In a hollow robot wrist the drive to the last axis has to pass beside the torch cable. This shaft takes it from a mitre gear to a large gear round the cable.

- Datum: the point where the mitre gears' axes cross, x = 0 on the shaft's axis.
- Mitre gear: bore 6 mm with a 2 mm keyway, from x 9.6 to 19 mm.
- Two ball bearings, 8 × 16 × 5 mm, from x 26 and x 96 mm, in a bore open toward +x.
- Large gear: module 1, 44 teeth, 6.5 mm wide from x 103.3 mm, its axis 32 mm away.
- A fixed wall stands at x 110.5 mm.
- 1.9 N m peak, up to 4,700 rpm, both directions, in grease.
- Backlash adds to the torch's error.
- 1,000 a year.

An axis distance of 32 mm with 44 teeth of module 1 leaves 20 teeth for this shaft. I cut them into the shaft itself, which saves a second key and its play. The teeth carry 1.9 / 0.010 = 190 N and run fast, so the steel is 16MnCr5, case hardened. The shaft is turned, then hobbed, and its journal is ground.

The pinion is 22 mm across and 7 mm wide, at the outer end. Both bearings are pressed on from the other end along an 8 mm journal, and the outer one rests against a 10.4 mm shoulder. The pinion's middle then overhangs that bearing's middle by only 8 mm.

The mitre gear goes on last, on a 6 mm seat with a 2 mm keyway. This is the weakest place. With 4.8 mm left beside the keyway, 1.9 N m gives about 88 MPa in torsion.

The model, in FreeCAD:

```python
"""Layshaft. It is drawn along z, which points to the brief's +x; z = 0 is the end that takes the mitre gear, at the brief's x = 9."""

import math
import FreeCAD as App
import Part
from FreeCAD import Vector


def polar(radius, angle, z=0):
    return Vector(radius * math.cos(math.radians(angle)), radius * math.sin(math.radians(angle)), z)


KEY_DEPTHS = {2: (1.2, 1), 4: (2.5, 1.8), 5: (3, 2.3), 6: (3.5, 2.8)}  # DIN 6885, by width: in the shaft, in the hub
WRIST_MODULE = 1
LAYSHAFT_TEETH = 20
WRIST_BACKLASH = 0.08
MITRE_SEAT_D = 5.99
JOURNAL_D = 8.005
MITRE_KEY = 2
LAYSHAFT_X = 9
SPUR_X = 103
SPUR_WIDTH = 7
LAYSHAFT = [(0, 0), (MITRE_SEAT_D, 0, 0.3), (MITRE_SEAT_D, 10), (JOURNAL_D, 10, 0.3), (JOURNAL_D, 92), (10.4, 92), (10.4, 93.2), (12, 94), (22, 94), (22, 101), (0, 101)]


def chamfered(profile):
    """Points in the XZ plane of a turned profile (diameter, height, chamfer)."""
    plain, points = [Vector(p[0] / 2, 0, p[1]) for p in profile], []
    for k, (here, given) in enumerate(zip(plain, profile)):
        beside = (plain[k - 1], plain[(k + 1) % len(plain)])
        points += [here + (other - here).normalize() * given[2] for other in beside] if len(given) > 2 else [here]
    return points


def turned(profile):
    """Revolves a turned profile about z."""
    points = chamfered(profile)
    face = Part.Face(Part.makePolygon(points + points[:1]))
    return face.revolve(Vector(0, 0, 0), Vector(0, 0, 1), 360)


def keyway(start, end, d, depth):
    """A round-ended slot along z, milled from +X; start and end are the centres of its two ends, on its floor."""
    side, tip = Vector(0, d / 2, 0), Vector(0, 0, d / 2)
    wire = Part.Wire([
        Part.LineSegment(start + side, end + side).toShape(),
        Part.Arc(end + side, end + tip, end - side).toShape(),
        Part.LineSegment(end - side, start - side).toShape(),
        Part.Arc(start - side, start - tip, start + side).toShape(),
    ])
    return Part.Face(wire).extrude(Vector(depth + 0.5, 0, 0))


def tooth_half_angle(radius, module, teeth, backlash):
    """Half the angle that a 20 degree involute tooth takes up at a radius."""
    base, involute = module * teeth / 2 * math.cos(math.radians(20)), lambda a: math.tan(a) - a
    return math.degrees((math.pi / 2 - backlash / module) / teeth + involute(math.radians(20)) - involute(math.acos(min(base / radius, 1))))


def spline(points):
    curve = Part.BSplineCurve()
    curve.interpolate(points)
    return curve.toShape()


def hob(level, width, module, teeth, backlash):
    """The gaps of a spur gear that has a tooth on +x."""
    radii = [module * (teeth / 2 + k) for k in (-1.25, -0.7, -0.35, 0, 0.5, 1.15)]
    flank = [(r, 180 / teeth - tooth_half_angle(r, module, teeth, backlash)) for r in radii]
    left, right = ([polar(r, way * half, level) for r, half in flank] for way in (1, -1))
    wire = Part.Wire([
        spline(left),
        Part.LineSegment(left[-1], right[-1]).toShape(),
        spline(right[::-1]),
        Part.LineSegment(right[0], left[0]).toShape(),
    ])
    gap = Part.Face(wire).extrude(Vector(0, 0, width))
    return [gap.rotated(Vector(0, 0, 0), Vector(0, 0, 1), (k + 0.5) * 360 / teeth) for k in range(teeth)]


# turned by half a tooth, so that the seam of the blank falls in a gap
part = turned(LAYSHAFT).rotated(Vector(0, 0, 0), Vector(0, 0, 1), 180 / LAYSHAFT_TEETH)
part = part.cut(hob(SPUR_X - LAYSHAFT_X, SPUR_WIDTH, WRIST_MODULE, LAYSHAFT_TEETH, WRIST_BACKLASH))

# gear keyway
key_depth = KEY_DEPTHS[MITRE_KEY][0]
key_floor = 3 - key_depth
part = part.cut(keyway(Vector(key_floor, 0, 2), Vector(key_floor, 0, 8), MITRE_KEY, key_depth))

result = part
Part.show(result)
```
